Behind the flame of a table-top Sun-and-Earth model, something must gather light and send it to a 78 mm globe. The flame stands 79 mm in front of the reflector's centre, and the globe is 420 mm beyond the flame. The reflector is carried on its back by a flat metal tab, 6 mm wide and 10 mm long, centred 35 mm from its middle. When swung aside, its centre lies 63 mm above a fixed tube. It gets warm and sooty and is wiped often. We need 200 a year.

A flat sheet would let the light go on spreading: a patch 83 mm wide would grow to 83 × 578/79 = 607 mm at the globe, and most would miss. A hollow sphere of 140 mm radius has a focal length of 70 mm. With the flame at 79 mm it forms an image about 610 mm away, so the beam from each point of the flame has closed to about 16 mm at the globe. The flame's own size spreads the patch over it.

The curved face is 83 mm across, and the whole 87 mm, which clears the tube by 19 mm. I spin it from 0.91 mm DC01 steel, since an open shallow bowl needs only a simple former. A short turned-up rim stiffens the edge. The tab is brazed on first; polishing and tinning follow, so the heat cannot spoil the bright face.

The model, in OpenSCAD:

```openscad
// Mirror.

$fn = 240;

THIN = 0.91;
MIRROR_CURVE = 140;
MIRROR_ANGLE = 17.3;
RIM_ANGLE = 67.7;
RIM_RADIUS = 2;
RIM_STRAIGHT = 0.8;
ARC_STEPS = 32;

function polar(r, angle, centre = [0, 0]) =
    centre + r * [cos(angle), sin(angle)];

// points of an arc, without its first one
function arc(r, from, to, centre) = [
    for (i = [1 : ARC_STEPS])
        let (t = i / ARC_STEPS)
        polar(r, from * (1 - t) + to * t, centre)
];

// directions from the arc centres, in the XZ half-section
start = -90;
bend = start + MIRROR_ANGLE;
end = bend + RIM_ANGLE;

mirror_centre = [0, MIRROR_CURVE];
rim_centre = polar(MIRROR_CURVE + THIN / 2 - RIM_RADIUS, bend, mirror_centre);

inner = MIRROR_CURVE;
outer = MIRROR_CURVE + THIN;
rim_inner = RIM_RADIUS - THIN / 2;
rim_outer = RIM_RADIUS + THIN / 2;

inner_end = polar(rim_inner, end, rim_centre);
outer_end = polar(rim_outer, end, rim_centre);

module half_section() {
    polygon(concat(
        // reflecting side, from the axis out to the rim
        [[0, 0]],
        arc(inner, start, bend, mirror_centre),
        arc(rim_inner, bend, end, rim_centre),
        [polar(RIM_STRAIGHT, end + 90, inner_end)],
        // back side, from the rim in to the axis
        [polar(RIM_STRAIGHT, end + 90, outer_end)],
        [outer_end],
        arc(rim_outer, end, bend, rim_centre),
        arc(outer, bend, start, mirror_centre)
    ));
}

rotate_extrude() half_section();
```
